This plate closes the top of a tow tractor's rear chassis, 440 mm above the floor; 150 are needed a year. From a datum under the rear axle (x to the tail, y to the right), it lies on bulkheads at x = -775 to -765 and -285 to -265, and is welded to rails at y = ±270 to 290 behind x = -265, to a rear panel at x = 267 and to side plates at y = 462 and, behind x = -28 only, y = -462. A door pin goes in from above at (-733, -454).

A 440 x 480 mm controller plate, centred at (-520, 0), is held by M8 screws at x = -725 and -315, y = ±228, and must lose heat downward. The motor below, at x = -246 to -56 and y = -239 to 48, is serviced from above; its terminal box stands up through the plate, with glands that reach x = -25 and 465 mm above the floor. Hood buffers on M8 studs press with 0.6 kN each at (-696, ±274), and 32 x 8 mm latch tongues drop through at (-740, ±274). Cable bundles rise near (-530, 330) and (-385, 385). Leads to the tail go down through 50 mm grommet holes at (170, ±345), and the door switch's lead comes up through another at (-232, -365). Clips hold the leads along the plate by M5 screws at x = -425, -190 and 90, y = ±336.5.

Everything here is an opening or a thread in one flat plate, so it is laser-cut from 10 mm S235, then drilled and tapped. Ten millimetres gives the M8 threads more than one diameter.

The hatch under the controllers is 410 x 424 mm. Their plate overlaps it by 15 mm at front and rear and 28 mm at each side, where the screws sit. A second hatch, 360 x 500 mm, frees the motor. The 55 mm web between them lies over the rear bulkhead, which carries it.

Each buffer stands only 69 mm behind the front bulkhead. Taken as a cantilever 100 mm wide, less 18 mm for the latch tongue's window, the plate sees 600 × 69 / (82 × 10² / 6) = 30 MPa.

The tongues get 44 x 18 mm windows, 5 mm clear of each face. Two 150 x 56 mm slots pass the cables, and a notch at the left edge lets the door's pin in. Hand-reached edges are broken by 0.5 mm.

The part in CadQuery (millimetres):

```python
"""Rear deck. x and y are the tractor's; z = 0 is the plate's underside, 430 above the floor."""

import math
import cadquery as cq

BOTH = (-1, 1)  # left, right


def mirrored(*points):
    """Each point (a, b) and its twin (a, -b)."""
    return [(a, side * b) for a, b in points for side in BOTH]


TAIL = 275
SIDE = 470  # half the width of the chassis
TAPER = 5.5
SEAM = -760  # where the skirt ends and the door begins
EDGE_BREAK = 0.5  # ground on the cut edges that a hand can meet, before welding and painting
SKIN = 8
PLATE = 10
INSIDE = SIDE - SKIN
BAY_FRONT = -765
HARNESS_Y = 330
GROMMET_D = 50
TAIL_HOLES = mirrored((170, 345))
HARNESS_SLOT, BATTERY_SLOT, CABLE_SLOT = (-530, HARNESS_Y), (-385, 385), (150, 56)
CLIP_X, CLIP_Y, CLIP_REACH = (-425, -190, 90), 320, {5: 11.5, 16: 16.5, 42: 33}  # P-clips along the rear deck; from bundle to screw, by size
DOOR_PIVOT = (-733, -454)
RIB_Y = 270
RIB_T = 8
HOOD_LEG = -760
HOOD_BUFFERS = mirrored((HOOD_LEG + 64, RIB_Y + RIB_T / 2))
LATCH = (HOOD_LEG + 20, 395)
DOOR_SWITCH_X = -232
DOOR_LEAD = -365
PANEL_X = -520
PANEL_SIZE = (440, 480)
PANEL_SCREWS = mirrored((-205, 228), (205, 228))


def side_y(x, inset=0):
    """Half the width of the tapered front at x."""
    return SIDE + (x - SEAM) * math.tan(math.radians(TAPER)) - inset / math.cos(math.radians(TAPER))


def rounded_windows(points, length, width, radius):
    """Cutters through the plate, with rounded corners, centred on the points."""
    return (
        cq.Workplane("XY")
        .pushPoints(points)
        .box(length, width, PLATE, centered=(True, True, False))
        .edges("|Z")
        .fillet(radius)
    )


def hand_edge(edge):
    """Whether an edge of the plate's faces is one to break."""
    p = edge.Center()
    return p.y < INSIDE - 1 and p.x < TAIL - SKIN - 1 and (p.x > front + 1 or p.z > 1)


front, narrow = BAY_FRONT - PLATE, side_y(BAY_FRONT - PLATE, SKIN)
deck = (
    cq.Workplane("XY")
    .moveTo(front, -narrow)
    .lineTo(BAY_FRONT + 3, -narrow)
    .lineTo(BAY_FRONT + 3, -424 - 4)
    .tangentArcPoint((4, 4), relative=True)
    .lineTo(DOOR_PIVOT[0] + 9 - 4, -424)
    .tangentArcPoint((4, -4), relative=True)
    .lineTo(DOOR_PIVOT[0] + 9, -INSIDE)
    .lineTo(TAIL - SKIN, -INSIDE)
    .lineTo(TAIL - SKIN, INSIDE)
    .lineTo(SEAM + 5, INSIDE)
    .lineTo(front, narrow)
    .close()
    .extrude(PLATE)
    .cut(rounded_windows([(PANEL_X, 0)], PANEL_SIZE[0] - 30, PANEL_SIZE[1] - 56, 20))
    .cut(rounded_windows([(-80, 0)], 360, 500, 30))  # over the motor
)
deck = deck.faces("|Z").edges().filter(hand_edge).chamfer(EDGE_BREAK)  # the front, the doorway and the two hatches

deck = (
    deck.pushPoints([HARNESS_SLOT, BATTERY_SLOT])
    .slot2D(*CABLE_SLOT)
    .cutThruAll()
    .cut(rounded_windows(mirrored((LATCH[0], RIB_Y + RIB_T / 2)), 44, RIB_T + 10, 3))  # for the tongues of the hood's ribs
)
for d, points in (
    (GROMMET_D, [*TAIL_HOLES, (DOOR_SWITCH_X, DOOR_LEAD)]),
    (8, [*HOOD_BUFFERS, *[(PANEL_X + x, y) for x, y in PANEL_SCREWS]]),
    (5, mirrored(*[(x, CLIP_Y + CLIP_REACH[16]) for x in CLIP_X])),
):
    deck = deck.pushPoints(points).circle(d / 2).cutThruAll()

result = deck
```
